- Carries a whole servo motor, up to 30 kg, on the customer's machine, and holds the shaft's front bearing.
- z runs rearward from the flange face, on the motor's axis.
- Machine: spigot 130 j6 x 3.5; four M10 bolts with 20 mm washers on a 165 circle at 45°, put in from behind the flange.
- Bearing: 72 outside, z = 20 to 37, clamped from behind by an 86 mm ring with four M3 screws on a 39.5 radius at 45°.
- Seal cover: 86 across, seated at z = 7.5, with a 63 mm spigot to 14.5 and eight M4 screws on a 73 circle.
- Motor body: joint at z = 56, with a 147 mm spigot reaching 8 mm forward; M8 x 25 screws with 5 mm heads and 5 mm keys, on an 85 radius at 45°.
- End turns fill radii 45 to 65 behind z = 31.
- A lifting eye, M6 with a 13 mm shank, goes on top.
- Loads: 1.85 kN radially at the bearing, 90 Nm of torque. Coolant spray outside.
- 3,000 a year.

Thick bolting lugs beside thin walls, with threads in the hub, suit a gravity die casting in A356. The seats are then turned and the holes drilled.

The body is 155 mm square. Each corner has a pocket from z = 9 to 46.5, and its 37.5 mm gap takes the M8 screw, 30 mm with its head. Right behind the flange a seat is milled in to a radius of 70.5, 2 mm clear of the M10 washer. The 11 mm flange holes reach out to 88, so a 5 mm key on the 85 radius passes through them.

A hub with a 4.5 mm wall holds the bearing, and eight 3 mm ribs tie it to the outer wall. The ribs stop at z = 25, short of the end turns. The hub ends at 36.7, so the clamping ring bears on the bearing and not on the casting.

The cover's M4 holes are blind, so no spray passes along their threads.

The part in FreeCAD (millimetres):

```python
"""Front shield."""

import math
import FreeCAD as App
import Part
from FreeCAD import Vector

HALF = 77.5  # half the square section
CORNER = 18  # legs of the corner chamfers
FRONT_SEAM = 56
DIAGONALS = (45, 135, 225, 315)
STOCK = 1  # left on the faces that are machined
FLANGE_T, LIP_T, LIP_IN = 9, 2.5, 0.3
SPIGOT_D, SPIGOT_BORE, SPIGOT_H = 130, 121, 3.5  # 130 j6
BOLT_R, BOLT_HOLE = 82.5, 11  # for M10 bolts with ISO 7089 washers
DISH_Z, PAD_Z, PAD_D = 8, 7.5, 87
POCKET_FLOOR, LUG_Z = 76.7, 46.5  # the floor is measured along the diagonal, where it meets the sides and the lug
POCKET_HALF = HALF * math.sqrt(2) - POCKET_FLOOR
POCKET_DIP, POCKET_WALL = 67.5, 4  # the floor hollows toward the flange, for the bolt's washer and a ring spanner
SEAT_FOOT, SEAT_DIP, SEAT_R, SEAT_W = 77.5, 70.5, 80, 10  # where the milled seats begin: straight on the lug, in an arc behind the flange
EYE_X, EYE_Z, EYE_D, EYE_H, EYE_DEPTH = 28, 12, 13, 0.5, 14  # boss for an M6 lifting eye to DIN 580, whose shank is 13 long
WEB_Z, GUTTER_Z, ROOM_R, RIB_T = 12, 7, 72, 3
HUB_R, HUB_BORE, RIB_END = 40.5, 63, 25
REGISTER_D = 147
REGISTER_L = 8
TIE_R = 85
FRONT_BEARING, FRONT_BEARING_Z = (35, 72, 17), 20  # 6207
COVER_SCREWS, COVER_SCREW_R = 8, 36.5
COVER_ANGLES = [k * 360 / COVER_SCREWS for k in range(COVER_SCREWS)]
COVER_THREAD = 8.1  # blind, so that no water passes the seals
RETAINER_D = 86
RETAINER_SCREW_R = 39.5
RETAINER_THREAD = 6.5
RETAINER_Z = FRONT_BEARING_Z + FRONT_BEARING[2]
HUB_END = RETAINER_Z - 0.3  # short of the retainer, which clamps the bearing's outer ring


def half_section(*points):
    """Face through (r, z) points to revolve about Z; a third number rounds that corner."""
    return figure(*points).rotated(Vector(0, 0, 0), Vector(1, 0, 0), 90)


def turned(*points):
    """The half section through (r, z) points, revolved about Z."""
    return half_section(*points).revolve(Vector(0, 0, 0), Vector(0, 0, 1), 360)


def figure(*points):
    """Flat face through (x, y) points; a third number rounds that corner."""
    corners = [Vector(p[0], p[1], 0) for p in points]
    bends = []
    for i, corner in enumerate(corners):
        if len(points[i]) < 3:
            bends.append([corner])
            continue
        radius = points[i][2]
        back = (corners[i - 1] - corner).normalize()
        ahead = (corners[(i + 1) % len(corners)] - corner).normalize()
        half = back.getAngle(ahead) / 2
        reach = radius / math.tan(half)
        middle = (back + ahead).normalize() * (radius / math.sin(half) - radius)
        bends.append([corner + back * reach, corner + middle, corner + ahead * reach])
    edges = []
    for i, bend in enumerate(bends):
        edges.append(Part.LineSegment(bends[i - 1][-1], bend[0]).toShape())
        if len(bend) == 3:
            edges.append(Part.Arc(*bend).toShape())
    return Part.Face(Part.Wire(edges))


def oblong(length, width, radius):
    x, y = length / 2, width / 2
    return figure((x, y, radius), (-x, y, radius), (-x, -y, radius), (x, -y, radius))


def spread(shape, angles):
    """Copies of the shape, turned about Z by each of the angles."""
    return [shape.rotated(Vector(0, 0, 0), Vector(0, 0, 1), a) for a in angles]


def frame_points(inset=0.0):
    """The square with its four chamfers, set in by the same amount all round."""
    h = HALF - inset
    f = HALF - CORNER - inset * math.tan(math.pi / 8)
    return [(h, f), (f, h), (-f, h), (-h, f), (-h, -f), (-f, -h), (f, -h), (h, -f)]


def frame(z, inset=0.0):
    return figure(*frame_points(inset)).translated(Vector(0, 0, z))


def drilled(d, depth, core, core_depth):
    """A hole down from z = 0: a thread d, and the tap drill with its point below it."""
    point = core / 2 / math.tan(math.radians(70))
    return turned((0, 0), (d / 2, 0), (d / 2, -depth), (core / 2, -depth), (core / 2, -core_depth), (0, -core_depth - point))


BORED = {2: (1.6, 1.5), 3: (2.5, 1), 4: (3.3, 1.8), 6: (5, 2), 8: (6.8, 3)}  # tap drill, and how much deeper it goes


def tapped(d, depth):
    core, more = BORED[d]
    return drilled(d, depth, core, depth + more)


def corner_cut(*points):
    """A prism across the corner on +X, from (distance along the diagonal, z) points."""
    return half_section(*points).translated(Vector(0, -HALF, 0)).extrude(Vector(0, 2 * HALF, 0))


def rib(inner, outer, sunk, foot, crest):
    """A drafted rib along +X that stands on the face z = foot, with round roots, and is sunk into it."""
    half = RIB_T / 2
    side = [(half + 2.5, sunk), (half + 2, foot), (half + 0.5, foot, 1.2), (half, crest, 1)]
    face = figure(*side, *[(-y, *rest) for y, *rest in reversed(side)])
    face.Placement = App.Placement(Vector(inner, 0, 0), App.Rotation(Vector(1, 1, 1), 120))  # x to Y, y to Z
    return face.extrude(Vector(outer - inner, 0, 0))


def pocket_core(sunk=0.0):
    """What lies under the floor of the corner pocket on +X; sunk sets the floor further in."""

    def section(z):
        dip = POCKET_DIP + (POCKET_FLOOR - 0.3 - POCKET_DIP) * (z - FLANGE_T - STOCK) / (LUG_Z - FLANGE_T - STOCK)
        rise = (POCKET_FLOOR - dip) * 1.25**2
        y = 1.25 * POCKET_HALF
        start, end = Vector(dip + rise - sunk, -y, z), Vector(dip + rise - sunk, y, z)
        arc = Part.Arc(start, Vector(dip - sunk, 0, z), end).toShape()
        back = Part.makePolygon([end, Vector(50, y, z), Vector(50, -y, z), start])
        return Part.Wire([arc] + back.Edges)

    return Part.makeLoft([section(GUTTER_Z - 1), section(LUG_Z)], True, True)


def pocket_wall(thickness):
    """The corner on +X, from that far under the pocket's floor outward."""
    wall = Part.makeBox(2 * HALF, 2.4 * POCKET_HALF, LUG_Z - GUTTER_Z, Vector(POCKET_DIP - 10, -1.2 * POCKET_HALF, GUTTER_Z - 0.5))
    return wall.cut(pocket_core(thickness))


def corner_pocket():
    pocket = corner_cut((100, FLANGE_T + 0.3), (POCKET_DIP - 1, FLANGE_T + STOCK + 0.1), (POCKET_DIP - 1, LUG_Z - STOCK - 0.1), (100, LUG_Z - 0.3))
    pocket = pocket.common(Part.makeBox(2 * HALF, 2.4 * POCKET_HALF, 2 * FRONT_SEAM, Vector(0, -1.2 * POCKET_HALF, -FRONT_SEAM)))
    pocket = pocket.cut(pocket_core())
    # the long edges of the floor
    floor_edges = [e for e in pocket.Edges if e.Length > 2 * POCKET_HALF and e.CenterOfMass.x < 90]
    return pocket.makeFillet(2.5, floor_edges)


def front_casting():
    rear, hub_rear, dish = FRONT_SEAM + STOCK, HUB_END + STOCK, SPIGOT_BORE / 2
    casting = frame(LIP_T).extrude(Vector(0, 0, rear - LIP_T))
    casting = casting.fuse(Part.makeLoft([frame(-STOCK, 0.1).OuterWire, frame(LIP_T).OuterWire], True, True))
    casting = casting.fuse(turned((0, 0), (SPIGOT_D / 2 + 3, 0), (SPIGOT_D / 2 + 3, -STOCK), (SPIGOT_D / 2 + STOCK + 0.15, -STOCK, 1.5),
                                  (SPIGOT_D / 2 + STOCK, -SPIGOT_H - STOCK), (0, -SPIGOT_H - STOCK))).removeSplitter()
    # room for the end turns round the bearing hub; its gutter follows the dish and keeps the wall even
    room = turned((0, rear), (ROOM_R + 0.5, rear), (ROOM_R - 0.5, GUTTER_Z, 1.5), (dish + 4, GUTTER_Z, 1.5), (dish + 0.5, WEB_Z, 3),
                  (HUB_R + 0.6, WEB_Z, 2), (HUB_R, hub_rear), (0, hub_rear))
    room = room.cut(spread(pocket_wall(POCKET_WALL), DIAGONALS))
    casting = casting.cut(room)
    boss = Part.makeCone(4.1, 3.5, hub_rear - WEB_Z, Vector(-RETAINER_SCREW_R, 0, WEB_Z))
    casting = casting.fuse(spread(boss, DIAGONALS)).removeSplitter()
    casting = casting.fuse(spread(rib(HUB_R - 2, ROOM_R + 1, GUTTER_Z - 1, WEB_Z, RIB_END), COVER_ANGLES)).removeSplitter()
    casting = casting.fuse(Part.makeLoft(
        [oblong(11 - shrink, EYE_DEPTH - shrink, 3).translated(Vector(EYE_X, HALF - EYE_DEPTH + 1, z)).OuterWire
         for z, shrink in ((GUTTER_Z - 1, 0), (EYE_Z + 5, 0.8))], True, True)).removeSplitter()  # closes the eye's thread
    # dished face, with a pad for the bearing cover
    casting = casting.cut(turned((0, -SPIGOT_H - STOCK), (SPIGOT_BORE / 2, -SPIGOT_H - STOCK), (SPIGOT_BORE / 2 - 0.7, DISH_Z, 4),
                                 (PAD_D / 2 + 0.5, DISH_Z), (PAD_D / 2 - 0.5, PAD_Z - STOCK), (0, PAD_Z - STOCK)))
    seat = FRONT_BEARING[1] / 2 - STOCK
    casting = casting.cut(turned((0, 0), (HUB_BORE / 2 - STOCK - 0.6, 0), (HUB_BORE / 2 - STOCK, FRONT_BEARING_Z + STOCK),
                                 (seat - 0.5, FRONT_BEARING_Z + STOCK, 1.5), (seat, hub_rear), (0, hub_rear)))
    casting = casting.cut(spread(corner_pocket(), DIAGONALS))
    eye_top = HALF + EYE_H
    casting = casting.fuse(Part.makeCone(EYE_D / 2 + 0.2, EYE_D / 2, 6, Vector(EYE_X, eye_top - 6, EYE_Z), Vector(0, 1, 0)))
    casting = casting.cut(Part.makeCone(1.7, 2.2, 9, Vector(EYE_X, eye_top - 9, EYE_Z), Vector(0, 1, 0)))
    return casting.removeSplitter()


mouth, seat = REGISTER_D / 2, FRONT_BEARING[1] / 2
shield = front_casting()
# flange face, spigot and pad
shield = shield.cut(turned((100, 0), (SPIGOT_D / 2, 0), (SPIGOT_D / 2, -SPIGOT_H + 0.5), (SPIGOT_D / 2 - 0.5, -SPIGOT_H), (PAD_D / 2 + 1, -SPIGOT_H),
                           (PAD_D / 2 + 1, PAD_Z), (HUB_BORE / 2 + 0.55, PAD_Z), (HUB_BORE / 2 - 0.55, PAD_Z + 3), (0, PAD_Z + 3), (0, -10), (100, -10)))
lip = frame(LIP_T, -5).extrude(Vector(0, 0, -5)).cut(frame(LIP_T, LIP_IN).extrude(Vector(0, 0, -5)))
shield = shield.cut(lip)
# register for the housing, seat for the 6207 and bore for the cover
shield = shield.cut(turned((0, 0), (HUB_BORE / 2, 0), (HUB_BORE / 2, FRONT_BEARING_Z), (seat, FRONT_BEARING_Z), (seat, HUB_END - 0.5), (seat + 0.5, HUB_END),
                           (RETAINER_D / 2 + 1, HUB_END), (RETAINER_D / 2 + 1, FRONT_SEAM - REGISTER_L - 0.3), (mouth, FRONT_SEAM - REGISTER_L - 0.3),
                           (mouth, FRONT_SEAM - 1.5), (mouth + 0.55, FRONT_SEAM), (100, FRONT_SEAM), (100, 60), (0, 60)))
lug_seat = corner_cut((100, LUG_Z - SEAT_W), (SEAT_FOOT, LUG_Z - SEAT_W), (SEAT_FOOT, LUG_Z), (100, LUG_Z))
flange_seat = Part.makeCylinder(SEAT_R, SEAT_W, Vector(SEAT_DIP + SEAT_R, 0, FLANGE_T))
shield = shield.cut(spread(lug_seat, DIAGONALS))
shield = shield.cut(spread(flange_seat, DIAGONALS))
bolt_hole = Part.makeCylinder(BOLT_HOLE / 2, 2 * FLANGE_T + 2, Vector(BOLT_R, 0, -FLANGE_T - 1))
bolt_chamfer = Part.makeCone(BOLT_HOLE / 2 + 1.2, BOLT_HOLE / 2, 1.2, Vector(BOLT_R, 0, -0.6))
shield = shield.cut(spread(bolt_hole, DIAGONALS))
shield = shield.cut(spread(bolt_chamfer, DIAGONALS))
tie_hole = Part.makeCylinder(4.5, 2 * (FRONT_SEAM - LUG_Z + 1), Vector(TIE_R, 0, LUG_Z - 1))
shield = shield.cut(spread(tie_hole, DIAGONALS))
cover_hole = tapped(4, COVER_THREAD).rotated(Vector(0, 0, 0), Vector(1, 0, 0), 180).translated(Vector(COVER_SCREW_R, 0, PAD_Z))
shield = shield.cut(spread(cover_hole, COVER_ANGLES))
retainer_hole = tapped(3, RETAINER_THREAD).translated(Vector(RETAINER_SCREW_R, 0, HUB_END))
shield = shield.cut(spread(retainer_hole, DIAGONALS))
eye_hole = tapped(6, EYE_DEPTH).rotated(Vector(0, 0, 0), Vector(1, 0, 0), -90).translated(Vector(EYE_X, HALF + EYE_H, EYE_Z))
shield = shield.cut(eye_hole)

result = shield.removeSplitter()
Part.show(result)
```
